Inside a shock absorber's reservoir this part keeps nitrogen apart from oil and moves as the rod displaces oil. The tube is hard and smooth, 45 mm in bore.

Zero is the gas cap's flat inner face; the oil-side stop is at 50 mm. With the shock extended, the part must stand 7 mm short of that stop and leave more than 40 cm³ for gas. Each full stroke pushes it 6.6 mm toward the gas. Both sides see up to 32 bar, nearly equal, so friction matters more than strength. It must not tilt and jam or let metal touch the bore. The workshop has to pull it out from the gas side, where nothing gives a grip. -20 to 100 °C, 1,500 a year.

Length is what keeps a piston from tilting, but length costs gas space. I take 18 mm. That leaves a 25 mm gas column, 39.8 cm³, just short of what is asked. A cup in the gas face, 36 mm across and 6 mm deep, adds 6.1 cm³ and brings it to 45.9, and it lightens the part too.

The body is 44.7 mm, so it never needs to touch the bore. A split PTFE band, 5 mm wide and 1.2 mm thick, guides it near the gas end. An O-ring of 2.5 mm cord seals near the oil end, in a groove whose floor is 2 mm from the bore, which squeezes it by 0.5 mm.

In the cup's floor is a blind M5 hole for a puller. It leaves 4 mm of metal, so it opens no path between gas and oil.

With equal pressures on both faces there is little load, and 6061-T6 turned from bar is enough.

The model, in FreeCAD:

```python
"""Floating piston. Z runs from gas to oil; the gas cap's inner face, the brief's zero, is at Z = 24."""

import FreeCAD as App
import Part
from FreeCAD import Vector

PLAY = 0.1
GLAND = {1.5: (1.2, 2), 2.5: (2, 3.3)}  # O-ring cord: groove depth and width
WELL_D = 36
BAND_T = 1.2
RES_BORE = 45
FLOAT_Z = 49
FLOAT_H = 18
FLOAT_CUP = 6
PULLER_THREAD = (5, 0.8)
PULLER_L = 6
FLOAT_BAND_W, FLOAT_BAND_Z, FLOAT_SEAL_Z = 5, FLOAT_Z + 5, FLOAT_Z + 13.5


def groove(d0, d1, z, width):
    base = Vector(0, 0, z - width / 2)
    return Part.makeCylinder(d1 / 2, width, base).cut(Part.makeCylinder(d0 / 2, width, base))


def gland(d, z, cord):
    """An O-ring's groove in a shaft that seals in a bore of d."""
    depth, width = GLAND[cord]
    return groove(d - 2 * depth, d + 1, z, width)


def tap_drill(thread):
    return thread[0] - thread[1]


def blind_thread(thread, z, length, run_out):
    bore = Part.makeCylinder(thread[0] / 2, length, Vector(0, 0, z))
    return bore.fuse(Part.makeCylinder(tap_drill(thread) / 2, run_out, Vector(0, 0, z + length)))


def band_groove(d, z, width):
    """The seat of a guide band that runs in a bore of d."""
    return groove(d - 2 * BAND_T, d, z, width + 0.2)


d, floor = RES_BORE - 3 * PLAY, FLOAT_Z + FLOAT_CUP

well = Part.makeCylinder(WELL_D / 2, FLOAT_CUP, Vector(0, 0, FLOAT_Z))
well = well.makeFillet(1, [e for e in well.Edges if e.BoundBox.ZMin > floor - 0.1])

body = Part.makeCylinder(d / 2, FLOAT_H, Vector(0, 0, FLOAT_Z))
body = body.makeChamfer(0.6, [e for e in body.Edges if isinstance(e.Curve, Part.Circle)])

result = (
    body.cut(well)
    .cut(band_groove(RES_BORE, FLOAT_BAND_Z, FLOAT_BAND_W))
    .cut(gland(RES_BORE, FLOAT_SEAL_Z, 2.5))
    .cut(blind_thread(PULLER_THREAD, floor, PULLER_L, 2))
)
Part.show(result)
```
